- Two of these carry the hot chamber of a vacuum oven above the cabinet's floor; 800 a year.
- Heights count from the runners it stands on, sideways sizes from the middle.
- The chamber's flat underside, 311 mm wide, is 231.3 mm up. It reaches 200 °C; the floor stays near room temperature.
- A stiffening rib under the chamber offers two M6 threads in its upright front face, 130 mm to each side and 213.8 mm up.
- The runners are flat from 168 to 214 mm on each side. M4 screws come up through them 180 mm from the middle, 18 mm in front of the rib's face.
- Glass wool, 45 mm thick, covers the chamber's underside. Wires run along the floor up to 115 mm from the middle.
- A thin capillary tube comes down 159.5 mm to one side and has to be tied 86.8 mm up.
- Load: about 400 N on the rear one, with trays full and valves hanging behind.

The support has to carry 400 N but pass little heat to the floor. I make it a trestle of 2 mm galvanised steel, laser-cut, with one bend for the feet.

An opening 250 mm wide leaves two legs of 70 mm. They stand under the chamber's side walls, and the wires pass between them. Together they conduct 0.00028 × 50 × 180 / 0.186 = 14 W; an uncut plate 390 mm wide would pass 38 W.

Each leg takes 200 N. It would buckle at about π² × 200,000 × 47 / 231² = 1,700 N.

The beam across the top is 45 mm deep, as thick as the wool, so the hot part of the trestle lies inside the blanket. Its slots are 10 × 7 mm, lying flat. The chamber grows 130 × 17 × 10⁻⁶ × 180 = 0.4 mm at each bolt, and the slots allow 2 mm.

The feet, 30 mm deep, have holes for pressed-in nuts, so the screws can be driven from below. Two small slots in one leg take the capillary's tie.

The model, in build123d:

```python
"""Support."""

from math import radians, tan
from build123d import *

SHEET = 1.2
FOOT_H = 20
AXIS_Z = 410  # the chamber's axis; this and the other _Z heights count from the bench
CLINCH = 5.4
CLEAR_6 = 7
BORE, BORE_L, WALL = 305, 508, 3
BOX = BORE + 2 * WALL
PLATE = 6
LIP_X = 13
BACK_X = LIP_X - BORE_L
RIB_W = 35
RIB_T = 8
RIB_X = (-125, -250, -375)
RIB_BOLTS = [(y, -(BOX + RIB_W) / 2) for y in (-130, 130)]
BREAK_T = 12
FLANGE_X = -SHEET - BREAK_T
SUPPORT_T = 2
SUPPORT_FOOT = 30
SUPPORT_HALF, SUPPORT_LEG = 195, 70
SUPPORT_SCREWS = [(SUPPORT_FOOT * 0.6, s * (SUPPORT_HALF - 15)) for s in (-1, 1)]
FLOOR_Z = FOOT_H + SHEET
DECK_Z = FLOOR_Z + SUPPORT_T
HEATER_W = 80
WOOL = 45
HEATER_X = [(front + rear) / 2 for front, rear in zip((FLANGE_X - PLATE, *[x - RIB_T for x in RIB_X]), (*RIB_X, BACK_X))]
POCKET_D = 8
POCKETS = [(HEATER_X[1] + s * (HEATER_W + POCKET_D + 4) / 2, (BOX + POCKET_D) / 2, AXIS_Z - 110) for s in (-1, 1)]
BRIDGE_Y, BRIDGE_Z, BRIDGE_PITCH, BRIDGE_SLOT = POCKETS[1][1], 110, 8, (6, 3)  # two slots in a support's leg take the capillary's tie
UP = (Align.CENTER, Align.CENTER, Align.MIN)
DOWN = (Align.CENTER, Align.CENTER, Align.MAX)


def fold(t, *points):
    """Section of a sheet that lies left of the line through the points; inside radii are t."""
    line = [Vector(p) for p in points]
    ways = [(b - a).normalized() for a, b in zip(line, line[1:])]
    with BuildSketch() as section:
        with BuildLine():
            for lift in (Vector(), Vector(0, 0, t)):
                here = line[0] + lift.cross(ways[0])
                for corner, a, b in zip(line[1:], ways, ways[1:]):
                    setback = (2 * t if a.cross(b).Z > 0 else t) * tan(radians(a.get_angle(b) / 2))
                    flat = Line(here, corner - a * setback + lift.cross(a))
                    here = corner + b * setback + lift.cross(b)
                    TangentArc(flat @ 1, here, tangent=a)
                Line(here, line[-1] + lift.cross(ways[-1]))
            for i in (0, -1):
                Line(line[i], line[i] + lift.cross(ways[i]))
        make_face()
    return section.sketch


def band(plane, section, start, end):
    """The section, drawn out along the plane's normal."""
    return extrude(plane.offset(start) * section, end - start, plane.z_dir, mode=Mode.PRIVATE)


def pierce(plane, points, d, depth=SHEET, align=DOWN):
    """Round holes that go in from the plane."""
    with Locations(*[plane * Pos(p) for p in points]):
        Cylinder(d / 2, depth, align=align, mode=Mode.SUBTRACT)


def lowered(points, by):
    return [(u, z - by) for u, z in points]


# A trestle on the runners: the chamber sits on its top edge, and a rib is bolted to it
height = AXIS_Z - BOX / 2 - DECK_Z
with BuildPart() as support:
    add(band(Plane.XZ, fold(SUPPORT_T, (0, height), (0, 0), (SUPPORT_FOOT, 0)), -SUPPORT_HALF, SUPPORT_HALF))
    with BuildSketch(Plane.YZ):
        RectangleRounded(2 * (SUPPORT_HALF - SUPPORT_LEG), 2 * (height - WOOL), 20)
        with Locations(*lowered(RIB_BOLTS, DECK_Z - AXIS_Z)):
            SlotOverall(CLEAR_6 + 3, CLEAR_6)
        with Locations((BRIDGE_Y, BRIDGE_Z - DECK_Z)), GridLocations(BRIDGE_PITCH, 0, 2, 1):
            SlotOverall(*BRIDGE_SLOT, rotation=90)
    extrude(amount=SUPPORT_FOOT, mode=Mode.SUBTRACT)
    pierce(Plane.XY, SUPPORT_SCREWS, CLINCH, SUPPORT_T, UP)

result = support.part
```
